The iron base of a robot arm is open underneath. A round steel plate closes it, and this seal lies between plate and base.

- The base's opening is Ø290. Round it lies a flat machined seat in a recess of Ø322, 6 mm deep from the sole.
- The plate is Ø320 and 2 mm thick. Twelve M4 screws hold it on a circle of Ø306, the first at 15° and then every 30°.
- Screwed down, plate and seat stand 0.8 mm apart.
- The screw heads, 2.2 mm high, must stay above the sole.
- Keep out dust and coolant mist; drops of gear grease may reach it.
- 300 a year.

Grease and coolant call for nitrile rubber. A sheet 1 mm thick, pressed to the 0.8 mm gap, is squeezed by a fifth, enough to follow a milled seat. Gap, plate and heads then take 0.8 + 2 + 2.2 = 5 mm of the 6 mm recess.

The ring is cut flat from sheet, Ø320 outside and Ø292 inside. The inner edge stands 1 mm back from the opening, so rubber doesn't hang into it. The ring is 14 mm wide, and the screw circle runs exactly along its middle. Each Ø4.5 hole therefore keeps 4.75 mm of rubber on both sides, and no ears are needed round the screws.

The part in build123d (millimetres):

```python
"""Floor gasket."""

import math
from collections import namedtuple
from build123d import *

STOCK = 3  # on cast faces that are machined
GAUGE_D = 6
GASKET = 1
PITCH = {3: 0.5, 4: 0.7, 5: 0.8, 6: 1, 8: 1.25, 10: 1.5, 12: 1.75}
CLEAR = {3: 3.4, 4: 4.5, 5: 5.5, 6: 6.6, 8: 9, 10: 11, 12: 14}
FLOOR_D = 320
FLOOR_HOLE = 290
FLOOR_PCD = 306


def polar(r, angle):
    return r * math.cos(math.radians(angle)), r * math.sin(math.radians(angle))


def circle_of(pcd, count, start=None):
    return [polar(pcd / 2, (180 / count if start is None else start) + 360 * k / count) for k in range(count)]


def outline(points):
    """A face through points (x, y) or (x, y, corner radius)."""
    area = sum(a[0] * b[1] - a[1] * b[0] for a, b in zip(points, [*points[1:], points[0]]))
    with BuildSketch() as sketch:
        Polygon(*[p[:2] for p in (points if area > 0 else points[::-1])], align=None)
        for p in points:
            if len(p) > 2:
                fillet(sketch.vertices().sort_by_distance((p[0], p[1], 0))[0], p[2])
    return sketch.sketch


def turned(profile, on=Plane.XY):
    """A profile of (diameter, z) or (diameter, z, corner radius), revolved about the plane's normal."""
    with BuildPart() as part:
        revolve(Plane.XZ * outline([(p[0] / 2, *p[1:]) for p in profile]), Axis.Z)
    return on * part.part


def rod(d, z0, z1, on=Plane.XY, bore=0):
    return turned([(bore, z0), (d, z0), (d, z1), (bore, z1)], on)


def prism(sketch, z0, z1, on=Plane.XY, taper=0):
    with BuildPart() as part:
        extrude(on.offset(z0) * sketch, abs(z1 - z0), on.z_dir * math.copysign(1, z1 - z0), taper=taper)
    return part.part


def arc_slot(r, width, angles, z0, z1, on):
    with BuildSketch() as slot:
        with BuildLine():
            path = CenterArc((0, 0), r, angles[0], angles[1] - angles[0])
        SlotArc(path, width)
    return prism(slot.sketch, z0, z1, on)


def cut(*solids):
    add(list(solids), mode=Mode.SUBTRACT)


Seat = namedtuple("Seat", "name plane d high cored lead slant", defaults=(0, 0, 45))
LeadIn = namedtuple("LeadIn", "name plane d lead")
Land = namedtuple("Land", "name plane size high r", defaults=(STOCK, 0))
Gallery = namedtuple("Gallery", "name planes d depth")
Reamed = namedtuple("Reamed", "name planes d depth through", defaults=(True,))
Groove = namedtuple("Groove", "name plane d width high angles", defaults=(None,))
Notch = namedtuple("Notch", "name plane length high")
Spotface = namedtuple("Spotface", "name planes d high")
Countersunk = namedtuple("Countersunk", "name planes d")
Tapped = namedtuple("Tapped", "name planes m depth through pitch", defaults=(False, None))


def tap_drill(hole):
    """Diameter and full depth of the hole that is drilled for a thread."""
    pitch = hole.pitch or PITCH[hole.m]
    return round(hole.m - pitch, 2), hole.depth + (0 if hole.through else 3 * pitch)


def reamer_drill(hole):
    return hole.d - 0.2, hole.depth + 1


def cutters(f):
    if isinstance(f, Seat):
        mouth = [(f.d, f.high - f.lead / math.tan(math.radians(f.slant))), (f.d + 2 * f.lead, f.high)] if f.lead else [(f.d, f.high)]
        return [turned([(0, 0), (f.d, 0), *mouth, (0, f.high)], f.plane)]
    if isinstance(f, LeadIn):
        return [turned([(0, 0), (f.d + 2 * f.lead, 0), (f.d - 4, -f.lead - 2), (0, -f.lead - 2)], f.plane)]
    if isinstance(f, Land):
        u, v = f.size[0] / 2, f.size[1] / 2
        return [prism(outline([(*p, f.r) if f.r else p for p in ((-u, -v), (u, -v), (u, v), (-u, v))]), 0, f.high, f.plane)]
    if isinstance(f, Groove):
        return [arc_slot((f.d - f.width) / 2, f.width, f.angles, 0, f.high, f.plane) if f.angles else rod(f.d, 0, f.high, f.plane, f.d - 2 * f.width)]
    if isinstance(f, Notch):
        with BuildSketch() as slot:
            with Locations((f.length / 2, 0)):
                SlotCenterToCenter(f.length, GAUGE_D)
        return [prism(slot.sketch, 0, f.high, f.plane)]
    if isinstance(f, (Tapped, Reamed)) and not f.through:
        d, deep = tap_drill(f) if isinstance(f, Tapped) else reamer_drill(f)
        tool = turned([(0, 0), (f[2], 0), (f[2], -f.depth), (d, -f.depth), (d, -deep), (0, -deep - 0.18 * d)])
    elif isinstance(f, Gallery):
        tool = turned([(0, 0), (f.d, 0), (f.d, -f.depth), (0, -f.depth - 0.18 * f.d)])
    elif isinstance(f, Spotface):
        tool = rod(f.d, 0, f.high)
    elif isinstance(f, Countersunk):
        tool = turned([(0, 0), (f.d, 0), (0, -f.d / 2)])
    else:
        tool = rod(f[2], -f.depth, 0)
    return [plane * tool for plane in f.planes]


def machine(features):
    cut(*[solid for feature in features for solid in cutters(feature)])


FLOOR_SCREWS = circle_of(FLOOR_PCD, 12)


def plate(shape, thickness, holes=(), d=0, openings=(), features=()):
    with BuildPart() as part:
        with BuildSketch():
            add(shape)
            for opening in openings:
                add(opening, mode=Mode.SUBTRACT)
            if holes:
                with Locations(*holes):
                    Circle(d / 2, mode=Mode.SUBTRACT)
        extrude(amount=thickness)
        if features:
            machine(features)
    return part.part


def disc(d, at=(0, 0)):
    return Pos(*at) * Face(Wire.make_circle(d / 2))


outside = disc(FLOOR_D)
inside = disc(FLOOR_HOLE + 2)
screws = FLOOR_SCREWS
m = 4

with BuildSketch() as rim:
    add(outside)
    add(inside, mode=Mode.SUBTRACT)
    with Locations(*screws):
        Circle(CLEAR[m] / 2 + 2.5)

result = plate(rim.sketch, GASKET, screws, CLEAR[m])
```
